We need the plate that holds a robot arm's pedestal to the bench; 50 a year. Take the bench face as z = 0 and the pedestal's centre as the origin.

- Bench: M8 threads at (±70, ±70), and two 6 mm pins at (±80, 0), standing up to 6 mm.
- Pedestal tube: 160 outside, 152 bore, its end at z = 10.
- Foot ring inside the tube: 151.85 outside, underside at z = 8.5, with six M5 threads on a 131 circle, the first on +X. The plate must centre this ring.
- Circuit board carrier: underside at z = 8.5, M5 threads at (±25, 7.75). It sheds heat into the plate.

Nothing may stand below z = 0. The worst load is an overturning moment of about 350 N m, when the arm hits a stop. Keep within 200 × 200. The room is dry and indoors.

The plate has to centre the pedestal, carry 350 N m to four bolts and take heat from a board. Aluminium 6061-T6, milled and anodised, does all three.

It is 180 mm square and 10 thick, which leaves 20 mm from the centre of each M8 hole to the edges. A recess of 152 mm, 1.5 deep, centres the foot ring and puts it at 8.5, while the tube stands on the full thickness round it.

Across a diagonal, one bolt takes about 350/0.198 = 1,770 N. From the M5 circle to that bolt is 33.5 mm, and the plate is some 110 mm wide there, so the 8.5 mm floor bends at 1,770 × 33.5 × 6/(110 × 8.5²) = 45 MPa, well below the alloy's yield of some 275.

The ring's and carrier's M5 screws come from below, with heads sunk 0.3 mm under the face so that the plate lies flat. For the pins there is a reamed 6 mm hole at (80, 0) and a milled slot at (-80, 0), 6 wide and 7 long in X. Both are 7 deep, clear of the pins' ends, and stay blind. Two round holes would take the pins only if plate and bench agreed on the 160 mm between them within some 0.01 mm; the slot allows 0.5 mm each way, and still keeps the plate from turning.

CAD program (FreeCAD, mm):

```python
"""Base plate."""

import math

import FreeCAD as App
import Part
from FreeCAD import Vector

LEAD = 0.5  # lead-in chamfer
CLEAR = {2: 2.4, 2.5: 2.9, 3: 3.4, 4: 4.5, 5: 5.5, 8: 9, 12: 12.5, 16: 16.5}
SUNK = 0.3  # countersunk heads below the skin
PLATE, PLATE_T, PLATE_R, ANCHORS = 180, 10, 8, 140
BENCH_PINS = dict(d=6, deep=7, apart=160, slot=7)  # hole and slot in the underside, which set the base back in its place; slot: its length
PEDESTAL_BORE = 152
FOOT = dict(bottom=8.5, circle=131)
CARRIER = dict(y=12, thick=8.5, feet=25)  # of the circuit board
DOWN = Vector(0, 0, -1)
UP = Vector(0, 0, 1)


def circle_of(d, count):
    turns = (math.radians(360 * k / count) for k in range(count))
    return [Vector(d / 2 * math.cos(t), d / 2 * math.sin(t), 0) for t in turns]


def corners(x, y, z):
    return [Vector(i * x, j * y, z) for i, j in ((-1, -1), (1, -1), (1, 1), (-1, 1))]


CARRIER_FEET = [Vector(k * CARRIER["feet"], CARRIER["y"] - CARRIER["thick"] / 2, 0) for k in (-1, 1)]


def bore(shape, places, into, d, depth, lead=0.0):
    for place in places:
        shape = shape.cut(Part.makeCylinder(d / 2, depth, place, into))
        if lead:
            shape = shape.cut(Part.makeCone(d / 2 + lead, d / 2, lead, place, into))
    return shape


def ream(shape, places, into, d, depth):
    """A blind pin hole, and the drilled hole under it."""
    shape = bore(shape, places, into, d, depth)
    return bore(shape, places, into, round(d - 0.2, 1), depth + 0.5)


def sink_d(m):
    return 2.24 * m + 2 * SUNK


def countersink(shape, places, into, m, depth):
    return bore(shape, places, into, CLEAR[m], depth, (sink_d(m) - CLEAR[m]) / 2)


def slot_face(length, d, centre):
    """A slot along X, of this overall length."""
    r, x = d / 2, (length - d) / 2
    a, b = centre + Vector(-x, -r, 0), centre + Vector(x, -r, 0)
    c, e = centre + Vector(x, r, 0), centre + Vector(-x, r, 0)
    return Part.Face(Part.Wire([
        Part.LineSegment(a, b).toShape(),
        Part.Arc(b, centre + Vector(x + r, 0, 0), c).toShape(),
        Part.LineSegment(c, e).toShape(),
        Part.Arc(e, centre + Vector(-x - r, 0, 0), a).toShape(),
    ]))


plate = Part.makeBox(PLATE, PLATE, PLATE_T, Vector(-PLATE / 2, -PLATE / 2, 0))
plate = plate.makeFillet(PLATE_R, [e for e in plate.Edges if e.BoundBox.ZLength > PLATE_T / 2])
plate = plate.makeChamfer(LEAD, [e for e in plate.Edges if e.CenterOfMass.z > PLATE_T - 0.001])
plate = bore(plate, [Vector(0, 0, PLATE_T)], DOWN, PEDESTAL_BORE, PLATE_T - FOOT["bottom"], LEAD)  # pilot of the foot ring
plate = bore(plate, corners(ANCHORS / 2, ANCHORS / 2, PLATE_T), DOWN, CLEAR[8], PLATE_T)
plate = countersink(plate, circle_of(FOOT["circle"], 6) + CARRIER_FEET, UP, 5, PLATE_T)
hole, slot = circle_of(BENCH_PINS["apart"], 2)
plate = ream(plate, [hole], UP, BENCH_PINS["d"], BENCH_PINS["deep"])
# along X, so that the pins' distance may vary
plate = plate.cut(slot_face(BENCH_PINS["slot"], BENCH_PINS["d"], slot).extrude(Vector(0, 0, BENCH_PINS["deep"])))

result = plate
Part.show(result)
```
